A bag gripper has two jaws. Each hangs from a horizontal shaft on a pair of these parts, one at each shaft end, and swings 50° outward to open.

- Datum: the shaft's axis with the jaw shut. x runs away from the bag, y up.
- Shaft end: 20 mm diameter, 14.5 mm long, with a 6 mm key that stands 2.5 mm proud toward +x. A 44 mm washer and an M8 screw close it.
- A tine bar, 20 × 50 mm, is centred on (24, −207.5), with M8 threads in its end at y = −195 and −220.
- A guide rod of 16 mm has an M8 thread at (33, −108).
- Bags up to 180 mm thick lie on tines at y = −247.5 and bulge toward the part. Conveyor rollers reach up to that level.
- Load: 196 N downward at x = −146 on each part.
- 600 a year, in abrasive dust.

The bag decides the outline. From the hub the arm first runs outward to a knee at (38, −42), then down to the bar. Its inner edge stays at least 9 mm outside the shaft's axis beside the bag. Its lower end stops at y = −235, 12 mm above the rollers.

The plate is 15 mm thick, so the 14.5 mm shaft end stays just below its face and the washer clamps the arm. The hub's 28 mm radius leaves metal round the 20 mm bore and its keyway.

Between rod and bar, a 12 mm slot follows the middle of the arm, where bending stress is least. At y = −150 the load acts 176 mm away. The remaining section, 33 mm wide, sees 34 N·m and about 13 MPa. S355 leaves a reserve for knocks against pallets. A short tail rises above the hub.

The outline is laser-cut. Bore and holes are finished in a jig, so that the arms of a pair match, then the keyway is broached and the arm powder-coated. Bore and keyway are plugged for this, as the coat would keep the arm off its shaft.

The part in CadQuery (millimetres):

```python
"""Swing arm."""

import math
import cadquery as cq

CLEAR = {3: 3.4, 4: 4.5, 5: 5.5, 6: 6.6, 8: 9, 10: 11, 12: 13.5, 16: 17.5}
KEYS = {19: (6, 2.5), 20: (6, 2.5), 22: (6, 2.5), 25: (8, 3), 40: (12, 3)}  # DIN 6885: width, height over the shaft
KEY_PLAY = 0.3

JAW_END_D = 20
SWING_T = 15
SWING_TAIL, SWING_HUB, SWING_KNEE, SWING_END = (-37, 63, 9), (0, 0, 28), (38, -42, 19), (24, -220, 15)
TINE_BAR_SCREWS, SIDE_ROD_AT, SWING_SLOT = [(24, -195), (24, -220)], (33, -108), ((31, -130), (28, -168), 12)


def belted(start, end, height):
    """A plate round two circles (x, y, radius), joined by tangents."""
    (x0, y0, r0), (x1, y1, r1) = start, end
    way = math.atan2(y1 - y0, x1 - x0)
    lean = math.acos((r0 - r1) / math.hypot(x1 - x0, y1 - y0))

    def on(circle, angle):
        x, y, r = circle
        return (x + r * math.cos(angle), y + r * math.sin(angle))

    return (
        cq.Workplane("XY")
        .moveTo(*on(start, way - lean))
        .lineTo(*on(end, way - lean))
        .threePointArc(on(end, way), on(end, way + lean))
        .lineTo(*on(start, way + lean))
        .threePointArc(on(start, way + math.pi), on(start, way - lean))
        .close()
        .extrude(height)
    )


def make_swing_arm():
    arm = (
        belted(SWING_TAIL, SWING_HUB, SWING_T)
        .union(belted(SWING_HUB, SWING_KNEE, SWING_T))
        .union(belted(SWING_KNEE, SWING_END, SWING_T))
    )
    slot_start, slot_end, slot_width = SWING_SLOT
    arm = arm.cut(belted((*slot_start, slot_width / 2), (*slot_end, slot_width / 2), SWING_T))

    bore = cq.Workplane("XY").circle(JAW_END_D / 2).extrude(SWING_T)
    # The groove in the hub for the parallel key of the shaft
    key_width, key_height = KEYS[JAW_END_D]
    key_reach = JAW_END_D / 2 + key_height + KEY_PLAY
    keyway = cq.Workplane("XY").center(key_reach / 2, 0).rect(key_reach, key_width).extrude(SWING_T)
    arm = arm.cut(bore.union(keyway))

    screws = (
        cq.Workplane("XY")
        .pushPoints([*TINE_BAR_SCREWS, SIDE_ROD_AT])
        .circle(CLEAR[8] / 2)
        .extrude(SWING_T)
    )
    return arm.cut(screws)


result = make_swing_arm()
```
